Two bearings at the top of a robot's vertical ball screw take all its axial load. This part holds them to the axis's frame.

Datum: the screw's axis, at the lower face of the lower bearing; z up.

- Bearings: two 608, 8 × 22 × 7 mm, stacked from z 0 to 14. Each may be up to 0.12 mm narrower. Their outer rings must be held without end play by a cap from above, which presses with about 1,700 N through two M3 screws at x ±15, 4 mm ahead of the axis.
- The inner rings, 12.5 mm outside, and the 12 mm screw turn freely.
- Frame: a flat face 16 mm behind the axis. Two M4 screws come through it at x ±15, z 5.5.
- Axial load: 450 N either way.
- Room: 22 mm to each side of the axis, 24 mm ahead, and 10 mm below z 0, where a slider comes up.
- Quantity: 200 a year.

I mill a block of 6061-T6, 40 × 32 × 16.7 mm, anodised. Both bearings share one 22 mm bore, cut in one pass from above, so they are in line.

The bore is 13.7 mm deep for 14 mm of bearings, which leaves them 0.3 mm proud. Two of the narrowest lose 0.24 mm and still stand out by 0.06 mm. A milling tolerance of ±0.1 mm would use that up, so the drawing must limit the bore's depth to between 13.6 and 13.7 mm. Then the cap always presses on the ring and never on the block.

Below the bearings an 18 mm hole clears the inner ring and leaves a lip 3 mm thick. With the cap's pressure added to the 450 N, its shear is at most 2,150 / (π × 22 × 3) = 10 MPa.

The M4 threads enter the rear face, 10.5 mm deep, and pass beside the bore with 3 mm of wall. The load acts 16 mm off that face, so it tilts the block: 450 × 16 / 8.2 = 880 N, or 440 N a screw. The M3 threads for the cap are 7 mm deep, with 3 mm of metal to the bore.

CAD program (build123d, mm):

```python
"""Bearing housing. Its z 0 is the block's lower face, 3 mm below the brief's datum."""

from itertools import product as combinations
from build123d import *

UP = (0, 0, 1)
BACK = (0, 1, 0)
CUT = Mode.SUBTRACT


def pm(half, middle=0):
    return (middle - half, middle + half)


def grid(x, y, z):
    """Every point of the given coordinates; each is a number or a tuple of numbers."""
    return list(combinations(*(v if isinstance(v, tuple) else (v,) for v in (x, y, z))))


PITCH = {3: 0.5, 4: 0.7, 5: 0.8, 6: 1}
LEAD_IN = 0.5  # chamfer at the mouth of a seat
SCREW_Z = 16
HOUSING = (40, 32, 17)
HOUSING_SCREWS = grid(pm(15), SCREW_Z, 8.5)
HOUSING_CAP_SCREWS = grid(pm(15), -4, 0)
BEARING_608 = (8, 12.5, 22, 7)
BEARING_CLEAR = 18
PINCH = 0.3


def on(way, points, frame=Pos()):
    """Places at the points, their z along way: out of the face."""
    return [frame * Location(Plane(p, z_dir=way)) for p in points]


def moved(points, by):
    return [tuple(Vector(p) + Vector(by)) for p in points]


def drill(way, points, d, depth):
    """Holes into the face that looks along way."""
    with Locations(*on(way, points)):
        Cylinder(d / 2, depth, align=(Align.CENTER, Align.CENTER, Align.MAX), mode=CUT)


def tap(way, points, size, depth):
    """Blind threads; the core hole goes two pitches deeper."""
    drill(way, points, size, depth)
    drill(way, points, size - PITCH[size], depth + 2 * PITCH[size])


def seat(way, points, d, depth):
    """A bore that takes a bearing, a pin or a spigot, with its lead-in."""
    drill(way, points, d, depth)
    with Locations(*on(way, points)):
        Cone(d / 2 - LEAD_IN, d / 2 + LEAD_IN, 2 * LEAD_IN, align=(Align.CENTER, Align.CENTER, Align.MAX), mode=CUT)


def rounded(plane, size, radius, spot=(0, 0)):
    with BuildSketch(plane) as sketch:
        with Locations(spot):
            RectangleRounded(size[0], size[1], radius)
    return sketch.sketch


high = HOUSING[2] - PINCH
top = [(0, 0, high)]
with BuildPart() as housing:
    extrude(rounded(Plane.XY, HOUSING, 1), high)
    seat(UP, top, BEARING_608[2], 2 * BEARING_608[3] - PINCH)
    drill(UP, top, BEARING_CLEAR, high)
    tap(UP, moved(HOUSING_CAP_SCREWS, top[0]), 3, 7)
    tap(BACK, HOUSING_SCREWS, 4, 10.5)

result = housing.part
```
